Each of a truck's two safety scanners hangs upside down through a notch in the chassis floor. It needs a carrier that lets its scan plane be levelled. Two per truck, 600 a year.

Datum: the centre of the notch, at the floor plate's top face; x is the direction of view.

- Notch: 66 mm square about the datum, in a 12 mm plate. The plate ends 24 mm ahead of the datum, so the notch is open toward the view.
- Scanner: 60 mm square and 250 g. Its mounting face must sit 31 mm above the datum, so that its window comes out below the plate. M4 threads at x = 0, y = ±20; a plug up to 14 mm across in the middle of that face.
- Three upright M6 screws stand in the plate at x = ±12, y = -50 and at x = 0, y = +50. Each has 5.2 mm nuts for use above and below the carrier.
- Levelling: at least ±2° about both axes.
- Room: 70 mm along x and 130 mm along y.

The scanner's mounting face is above the plate and its screws are beside the notch, so the carrier is a bridge. I fold it as a hat from 3 mm S235, laser cut and zinc plated, 40 mm long. Two feet carry a raised top, and the scanner hangs from the top's underside.

Inside, the hat is 68 mm wide. The 60 mm scanner thus has 4 mm on each side.

The feet stand 10 mm above the plate. A 5.2 mm nut fits below each, with 4.8 mm left to lower it. Over the 100 mm between the feet that gives 2.7°, and a turn of one nut is 0.6°. In the direction of view the screws are only 24 mm apart, so a turn there is 2.4° and has to be set in small parts.

The middle hole is 16 mm and passes the plug.

The part in build123d (millimetres):

```python
"""Scanner hood."""

from functools import cache
from build123d import *

SCANNER_SCREWS = [(0, -20), (0, 20)]
HOOD_Z, HOOD_FOOT_Z, HOOD_T, HOOD_HALF, HOOD_FOOT, HOOD_L = 193, 172, 3, 34, 60, 40
LEVEL_SCREWS = [(-12, -50), (12, -50), (0, 50)]
HIGH = (Align.CENTER, Align.CENTER, Align.MAX)
CLEAR = {3: 3.4, 4: 4.5, 5: 5.5, 6: 6.6, 8: 9, 10: 11, 12: 13.5, 20: 21}


def outline(corners, plane=Plane.XY):
    """A polygon of corners (u, v) or (u, v, radius)."""
    points = [c[:2] for c in corners]
    clockwise = sum(a[0] * b[1] - a[1] * b[0] for a, b in zip(points, points[1:] + points[:1])) < 0
    with BuildSketch(plane) as sketch:
        Polygon(*(points[::-1] if clockwise else points), align=None)
        for u, v, radius in sorted((c for c in corners if len(c) > 2), key=lambda c: c[2]):
            fillet(sketch.vertices().sort_by_distance((u, v, 0))[0], radius)
    return sketch.sketch


def mirrored(half):
    """The corners of one half and of its image across the second axis."""
    return [*half, *((-c[0], *c[1:]) for c in half[::-1])]


def strip(points, radii, t, plane=Plane.XY):
    """The section of a bent sheet: one face follows the points, the metal lies to their left, the radii are inside ones."""
    face = [Vector(*p) for p in points]
    ways = [(b - a).normalized() for a, b in zip(face, face[1:])]
    left = [Vector(-w.Y, w.X) for w in ways]
    back = [face[0] + left[0] * t, *(p + (a + b) * (t / (1 + a.dot(b))) for p, a, b in zip(face[1:], left, left[1:])), face[-1] + left[-1] * t]
    outer = [a.cross(b).Z > 0 for a, b in zip(ways, ways[1:])]
    one = [(p.X, p.Y, r + t * o) for p, r, o in zip(face[1:], radii, outer)]
    other = [(p.X, p.Y, r + t * (not o)) for p, r, o in zip(back[1:], radii, outer)]
    return outline([points[0], *one, points[-1], (back[-1].X, back[-1].Y), *other[::-1], (back[0].X, back[0].Y)], plane)


def bores(d, depth, *places):
    """Holes in the part at hand, each from its place down that place's z axis."""
    with Locations(*places):
        Cylinder(d / 2, depth, align=HIGH, mode=Mode.SUBTRACT)


@cache
def make_scanner_hood():
    """It bridges a notch of the floor plate, and the scanner hangs from it. z counts from the ground: the plate's top face, the datum, lies at z = 162."""
    section = mirrored([(-HOOD_FOOT, HOOD_FOOT_Z), (-HOOD_HALF, HOOD_FOOT_Z), (-HOOD_HALF, HOOD_Z)])
    with BuildPart() as hood:
        extrude(strip(section, [HOOD_T] * 4, HOOD_T, Plane.YZ), amount=HOOD_L / 2, both=True)
        bores(CLEAR[4], HOOD_T, *((*p, HOOD_Z + HOOD_T) for p in SCANNER_SCREWS))
        bores(16, HOOD_T, (0, 0, HOOD_Z + HOOD_T))  # for the scanner's plug
        bores(CLEAR[6], HOOD_T, *((*p, HOOD_FOOT_Z + HOOD_T) for p in LEVEL_SCREWS))
    return hood.part


result = make_scanner_hood()
```
